Wanted: the support on which a conveyor belt slides while it carries one long edge of a magazine. Each vehicle has two, so 120 a year.

The belt is 25 mm wide and 2 mm thick. A V-guide 6 mm wide and 4 mm high runs along the middle of its underside and must take side force when a magazine is pushed across.

Heights count from the top of three cross bars; lengths from the drive pulley's axis.
- The bars lie at 80, 370 and 645 mm, each with two M5 threads, 22 mm apart across the belt.
- The belt's underside is 12.7 mm up.
- A pan 3 mm thick lies on the same bars, with its edge 20 mm from the belt's middle.
- Both pulleys are 50 mm in diameter, with axes 12.3 mm below the datum. Each has a groove for the V-guide, 10 mm wide and 5 mm deep. The idler works at 708 mm and moves in to 702 mm for fitting the belt.

The load is 250 N, anywhere along the belt. Fingers must not get into the gap where belt meets pulley.

The bed's height equals a stock size, so it is sawn from 38.1 × 12.7 mm flat bar of 6061. It is left plain; hard anodising, 30 µm thick, would give the belt a surface that wears more slowly.

A groove 8 mm wide and 5 mm deep takes the V-guide with 1 mm of play on each side and below. Its walls hold the belt against side force. But the pulleys' grooves leave the guide 2 mm on each side, so it can reach the bed 1 mm too far over, and the corners of a square mouth would shave it. Both mouths are therefore flared to 12 mm, narrowing to 8 mm over the first 15 mm: a guide that comes 2 mm aside still clears their corners by 1 mm, and the taper leads it in.

The ends fill the gaps at the pulleys. They are mitred at 45° underneath and follow the pulley to within 2 mm at the drive and 5 mm at the idler in its working place. With the idler moved in, nearly 0.5 mm is still free. The tips keep a 2 mm land and a 1 mm chamfer that leads the belt on.

The longest span is 290 mm. With 250 N at its middle the bar sags 0.3 mm. Six M5 screws hold it, with heads sunk 6.5 mm, so they lie 1.5 mm below the belt.

The part in CadQuery (millimetres):

```python
"""Slider bed. z = 0 is the top of the cross bars; the drive pulley's axis lies at y = -205, so the brief's lengths are y + 205."""

import cadquery as cq

PLATE_13 = 12.7
TUBE_WIDE = 38.1
CLEAR = {3: 3.4, 4: 4.5, 5: 5.5, 6: 6.6, 8: 9, 10: 11}
GROOVE_DEEP = 5
BED_GROOVE = 8
BED_MOUTH = (12, 15)  # width and length of the groove's flared ends: the pulleys let the guide come 2 aside
SHAFT_Y = -205
IDLER_Y = 503
IDLER_DRAW = 6
BAR_Y = (-125, 165, 440)
BED_Y, BED_LAND, BED_LEAD, BED_SINK, BED_HOLES = (SHAFT_Y + 16, IDLER_Y - IDLER_DRAW - 14), 3, 1, 6.5, 22  # the beds' mitred ends fill the nips to within 2 of the drive pulleys and 5 of the idlers
SIDES = (-1, 1)

BED_SCREWS = [(s * BED_HOLES / 2, y) for s in SIDES for y in BAR_Y]


def make_slider_bed():
    end = [(PLATE_13 - BED_LAND, 0), (0, PLATE_13 - BED_LAND), (0, PLATE_13 - BED_LEAD), (BED_LEAD, PLATE_13)]
    profile = [(BED_Y[1] - y, z) for y, z in end] + [(BED_Y[0] + y, z) for y, z in end[::-1]]
    mouth = [
        (BED_MOUTH[0] / 2, BED_Y[0]),
        (BED_GROOVE / 2, BED_Y[0] + BED_MOUTH[1]),
        (BED_GROOVE / 2, BED_Y[1] - BED_MOUTH[1]),
        (BED_MOUTH[0] / 2, BED_Y[1]),
    ]
    groove = mouth + [(-x, y) for x, y in mouth[::-1]]
    return (
        cq.Workplane("YZ")
        .polyline(profile)
        .close()
        .extrude(TUBE_WIDE / 2, both=True)
        .copyWorkplane(cq.Workplane("XY", origin=(0, 0, PLATE_13)))
        .polyline(groove)
        .close()
        .cutBlind(-GROOVE_DEEP)
        .pushPoints(BED_SCREWS)
        .cboreHole(CLEAR[5], 10, BED_SINK)
    )


result = make_slider_bed()
```
